- 500 a year are needed, five to a robotic hand.
- The part ends a finger and carries a soft silicone pad on its gripping side, +y. The pad must not peel off.
- It sits on a plate 22.6 × 18 with a tenon 12.4 × 11.2, corners 2.5, standing 4.6 high. Heights z count from that plate.
- The tenon's +y face has two M1.6 threads at x ±3.8, z 2.6, for screws 4 mm long with heads 3 across.
- Load: 19 N on the pad, toward -y, about 12 mm above the plate, when the finger stalls.
- It touches tools and household objects and should slide past edges without catching.
- A technician should be able to change it with a hex key, with the pad in place.

I make the tip a dome, 21 mm high, that shrinks from 20 × 17.5 to a narrow rounded end. The dome itself has no corner to catch, but the plate would stand out 1.3 mm on each side of a plain foot and about 3 mm at the corners, and an edge that slides down the finger could catch there. In its lowest 4 mm the foot therefore flares out to the plate's 22.6 × 18, corners 0.6, and meets it flush. The tip is ball-milled from 7075, since 500 a year doesn't call for a casting die.

A socket 4.7 deep fits over the tenon with 0.05 mm of play. The 19 N at 12 mm make 0.23 N m, which the tenon takes as a couple of about 50 N over its height, so the screws mainly hold the tip on.

Their heads sink to y 7, with 1.4 mm under them. They lie at z 2.6, below the pad, which starts at 5.5. The pad can therefore stay on when the tip is changed.

The gripping side is cut back to y 1.5, which leaves the silicone about 6 mm thick at mid height. A pocket 11 × 5 and 2.5 deep keys it against sliding, and a 2.5 radius at the foot of the seat avoids a sharp inner corner. The pocket's walls are straight and wouldn't hold the pad against peeling, so I have the silicone moulded onto the tip over a silicone-to-metal primer, which bonds it to the whole seat, out to its thin edges.

CAD program (CadQuery, mm):

```python
"""Fingertip."""

import cadquery as cq

THREAD = {1.6: (0.35, 1.8, 3.3, 1.6), 2: (0.4, 2.4, 4.2, 2), 3: (0.5, 3.4, 6, 3), 4: (0.7, 4.5, 7.8, 2.2), 6: (1, 6.6, 11, 4.2)}  # M4 button head, M6 low head (DIN 7984)
SMALL = 1.6  # the screw of the fingers
WIDTH = 22.6
THICK = 18
HALF = THICK / 2
TIP_ROWS = [(0, 20, 17.5, 5.5), (2.5, 19.98, 17.4, 5.5), (5.5, 19.9, 17.1, 5.5), (10, 19.5, 15.9, 5.5), (14, 18.6, 13.8, 5.2), (17, 17.2, 11, 4.6), (19.2, 15.2, 7.6, 3.4), (20.5, 12.8, 4.2, 1.95), (21, 10.4, 1.6, 0.75)]  # height, width, thickness, corner
FLARE_ROWS = [(0, WIDTH, THICK, 0.6), (4, 19.8, 17.1, 5.5)]  # the foot flares out to the plate's outline; the upper row lies just inside the dome
PAD_Y, PAD_Z, PAD_R = 1.5, 5.5, 2.5  # seat of the pad, which is moulded on over a primer
PAD_KEY, PAD_KEY_Z, PAD_KEY_DEPTH = (11, 5), 12, 2.5  # pocket that keys the pad
TENON, TENON_R, TENON_PLAY = (12.4, 11.2, 4.6), 2.5, 0.05
TIP_SCREWS, TIP_SCREW_Z, TIP_SEAT = 7.6, 2.6, 7


def rounded(wide, thick, corner):
    return cq.Sketch().rect(wide, thick).vertices().fillet(corner).clean()


def loft_rows(rows):
    wires = [
        face.outerWire()
        for z, *size in rows
        for face in rounded(*size).moved(cq.Location((0, 0, z)))
    ]
    return cq.Workplane(obj=cq.Solid.makeLoft(wires))


def pad_room():
    """All that lies in front of the pad's seat, and the pocket that keys the pad."""
    room = (
        cq.Workplane("YZ")
        .moveTo(PAD_Y, PAD_Z)
        .rect(THICK - PAD_Y, 2 * THICK - PAD_Z, centered=False)
        .extrude(WIDTH, both=True)
        .edges("|X").edges("<Y").edges("<Z")
        .fillet(PAD_R)
    )
    key = (
        cq.Workplane("XZ", origin=(0, PAD_Y, 0))
        .center(0, PAD_KEY_Z)
        .slot2D(*PAD_KEY)
        .extrude(PAD_KEY_DEPTH)
    )
    return room.union(key)


TIP_SCREW_AT = [(TIP_SCREW_Z, x) for x in (-TIP_SCREWS / 2, TIP_SCREWS / 2)]  # z, x

wide, thick, high = TENON
socket = (
    cq.Workplane("XY")
    .placeSketch(rounded(wide + TENON_PLAY, thick + TENON_PLAY, TENON_R))
    .extrude(high + 0.1)
)
tip = loft_rows(TIP_ROWS).union(loft_rows(FLARE_ROWS)).cut(pad_room()).cut(socket)

result = (
    tip.copyWorkplane(cq.Workplane("ZX", origin=(0, HALF, 0)))
    .pushPoints(TIP_SCREW_AT)
    .cboreHole(THREAD[SMALL][1], THREAD[SMALL][2], HALF - TIP_SEAT, HALF)
)
```
